To lock an indexing table for cutting, an air piston squeezes a pack of thin plates. Two of them turn with the spindle, and this part is one of those.
- Hub: clamped between flat rings of 78 mm outside diameter by twelve M5 screws on a 60 mm circle. A 44 mm cylinder neck passes through the middle.
- Friction: on both faces, over a ring of 126 to 138 mm diameter, pressed with 6.7 kN. Assume a friction of 0.10.
- Torque: 75 N m for each part, without play.
- The standing faces on either side are 1.0 mm apart. Each face needs 0.25 mm of free gap when released.
- When clamped, the rim moves up to 0.75 mm along the axis while the hub stays put.
- Screw spacers round the rim leave a space of 139.5 mm diameter.
- The room is sealed from the gear oil.
- 800 a year.

The rim has to move 0.75 mm while the hub stays clamped, and a splined disc that slides would have play. So the disc itself bends. It is laser-cut from flat spring steel, 1.0 − 2 × 0.25 = 0.5 mm thick.

Twelve 20 mm windows on a 102 mm circle make it soft along the axis. They end 2 mm outside the clamped hub and 2 mm inside the friction ring, so both of those stay whole.

Between the windows remain twelve spokes, 6.4 mm wide at the narrowest. At 75 N m each carries 75 / 0.051 / 12 = 123 N, a mean shear of 123 / (6.4 × 0.5) = 38 MPa.

The outside is 138 mm, 0.75 mm clear of the screw spacers. With a mean friction radius of 66 mm, two faces hold 2 × 0.10 × 6,700 × 0.066 = 88 N m. The 44.5 mm bore clears the cylinder neck.

CAD program (OpenSCAD, mm):

```openscad
// Brake disc. The windows let its rim follow the piston.

$fn = 96;

eps = 0.01;

REGISTER_D = 44;
FRICTION_OD = 138;
BRAKE_T = 0.5;
WINDOW_D = 20;
WINDOW_CIRCLE_D = 102;
WINDOWS = 12;
WINDOW_START = 15;
HOLDER_BORE = REGISTER_D + 0.5;
SCREW_CLEAR = 5.5;  // ISO 273 clearance hole for M5
SCREW_CIRCLE_D = 60;
SCREWS = 12;

// Evenly spaced places on a bolt circle.
module bolt_circle(d, count, start = 0) {
    for (k = [0 : count - 1])
        rotate([0, 0, start + 360 * k / count])
            translate([d / 2, 0, 0])
                children();
}

module ring(bore, od, thick) {
    linear_extrude(height = thick)
        difference() {
            circle(d = od, $fn = 192);
            circle(d = bore);
            bolt_circle(SCREW_CIRCLE_D, SCREWS)
                circle(d = SCREW_CLEAR);
        }
}

difference() {
    ring(HOLDER_BORE, FRICTION_OD, BRAKE_T);
    bolt_circle(WINDOW_CIRCLE_D, WINDOWS, WINDOW_START)
        translate([0, 0, -eps])
            cylinder(d = WINDOW_D, h = BRAKE_T + 2 * eps);
}
```
